An instrument of up to 10 kg stands on a small shelf above a carrier's load, and this bar keeps the shelf's two arms parallel. The arms are 20 mm square steel tubes with centre lines 280 mm apart, and the bar joins their facing sides. From the shelf's middle, one bar lies 128 mm to each side, in line with the posts that carry the arms. A 2 mm shelf plate lies on the arms and should rest on the bar too. The carrier has no suspension, so the shelf is shaken on rough ground, in all weathers. Output is 120 bars a year.

Stiffness against racking matters here more than strength. Even with half the instrument's weight, 50 N, at its middle, a 260 mm bar of 20 x 20 x 2 mm tube bends to only about 4 MPa.

That section is chosen to match the arms. Its top lies flush with theirs, so the shelf plate rests on all four sides, and welds on the bar's sides and underside keep clear of the plate. A flat bar would tie the arms but do little against twist.

The tube is S235, like the arms it is welded to. It is sawn square at both ends to 260 mm, the distance between the arms' facing sides. The arms cover its ends, so no caps are needed. But their upper edges are rounded to 3 mm, which leaves a slit of about 0.2 mm into the bar along its top, where rain can creep in. So the top joints are welded too, and ground flush before the plate goes on. The welded shelf is painted against rust. The bar has no holes.

CAD program (FreeCAD, mm):

```python
"""Shelf tie. x runs along the bar and z up; the origin is the middle of the bar, not of the shelf."""

import FreeCAD as App
import Part
from FreeCAD import Vector

SHELF_TUBE, SHELF_HALF = 20, 140


def rounded_bar(length, w, h, r):
    bar = Part.makeBox(length, w, h, Vector(-length / 2, -w / 2, -h / 2))
    long_edges = [e for e in bar.Edges if e.BoundBox.XLength > length / 2]
    return bar.makeFillet(r, long_edges)


def stock(length, w, h=None, wall=2):
    """A length of hollow section along x."""
    h = h or w
    r = wall + 1
    outside = rounded_bar(length, w, h, r)
    # The bore runs past both ends
    bore = rounded_bar(length + 2 * w, w - 2 * wall, h - 2 * wall, r - wall)
    return outside.cut(bore)


result = stock(2 * SHELF_HALF - SHELF_TUBE, SHELF_TUBE)
Part.show(result)
```
